- Closes the foot of a vertical hydraulic cylinder, lets the oil in and stands the cylinder on its seat.
- Datum: underside of the seat, a 25 mm plate with a 50.5 mm hole. A side screw in the plate presses on whatever stands in the hole.
- Barrel: 100 mm outside, 85 mm bore, welded on. Its foot has an outside bevel 6 mm deep and 4 mm high.
- Oil comes from below through a G3/8 fitting with a 12 mm thread and a bonded seal 23.8 mm across.
- A flat piston, 84.7 mm across, comes down onto this part and must start again from there.
- Pressure: 12.7 MPa under load, 21 MPa at most.
- If the hose bursts, the piston must sink no faster than 0.1 m/s.
- 1,000 a year.

One turned piece of S355 bar does all the jobs, and it welds to the barrel without trouble.

A 50 mm spigot fills the seat's hole. The 100 mm shoulder above it carries 119 kN at 21 MPa, which is 20 MPa on the seat. A plug of 84.8 mm, 10 mm high, centres the barrel. The shoulder's rim has the same bevel as the barrel, so together they make a V 6 mm deep. If the piston is driven against the cylinder's other end, that weld takes 119 kN over π × 94 × 6 mm, or 67 MPa.

The port is drilled 55 mm deep from below and tapped G3/8. That leaves 3.4 mm of steel for a 2 mm orifice. At 12.7 MPa it passes about 0.43 l/s, so the piston sinks at 0.076 m/s.

A dish 60 mm wide and 2 mm deep lets oil under the resting piston.

The model, in OpenSCAD:

```openscad
// Cylinder base.

$fn = 96;

BORE = 85;
BARREL_D = 100;
SEAT_Z = 150;
SEAT_T = 25;
SPIGOT_D = 50;
FOOT_H = 30;
PLUG_D = BORE - 0.2;
PLUG_H = 10;
DISH_D = 60;
DISH_H = 2;
PORT_D = 16.66;
PORT_DRILL = 15.25;
PORT_DEEP = 55;
PORT_TAP = 20;
ORIFICE = 2;  // if the hose bursts, it lets the loaded piston sink at about 0.076 m/s
WELD_BEVEL = [6, 4];
BARREL_Z = SEAT_Z + SEAT_T + FOOT_H;
PISTON_Z = BARREL_Z + PLUG_H;

shoulder = SEAT_T + FOOT_H;
top = PISTON_Z - SEAT_Z;
deep = WELD_BEVEL[0];
wide = WELD_BEVEL[1];
eps = 0.01;

// A round piece about Z from its half profile of [radius, z] points.
module turned(points) {
    rotate_extrude() polygon(points);
}

// A hole with the drill's 118 degree point.
module drill(d, depth) {
    turned([[0, -eps], [d / 2, -eps], [d / 2, depth], [0, depth + 0.3 * d]]);
}

module base() {
    difference() {
        turned([
            [0, 0],
            [SPIGOT_D / 2 - 1, 0],
            [SPIGOT_D / 2, 1],
            [SPIGOT_D / 2, SEAT_T],
            [BARREL_D / 2, SEAT_T],
            [BARREL_D / 2, shoulder - wide],
            [BARREL_D / 2 - deep, shoulder],
            [PLUG_D / 2, shoulder],
            [PLUG_D / 2, top - 1],
            [PLUG_D / 2 - 1, top],
            [0, top],
        ]);
        // lets the oil under the piston
        translate([0, 0, top - DISH_H]) cylinder(d = DISH_D, h = DISH_H + eps);
        drill(PORT_DRILL, PORT_DEEP);
        translate([0, 0, -eps]) cylinder(d = PORT_D, h = PORT_TAP + eps);
        translate([0, 0, -eps]) cylinder(d = ORIFICE, h = top + 2 * eps);
    }
}

base();
```
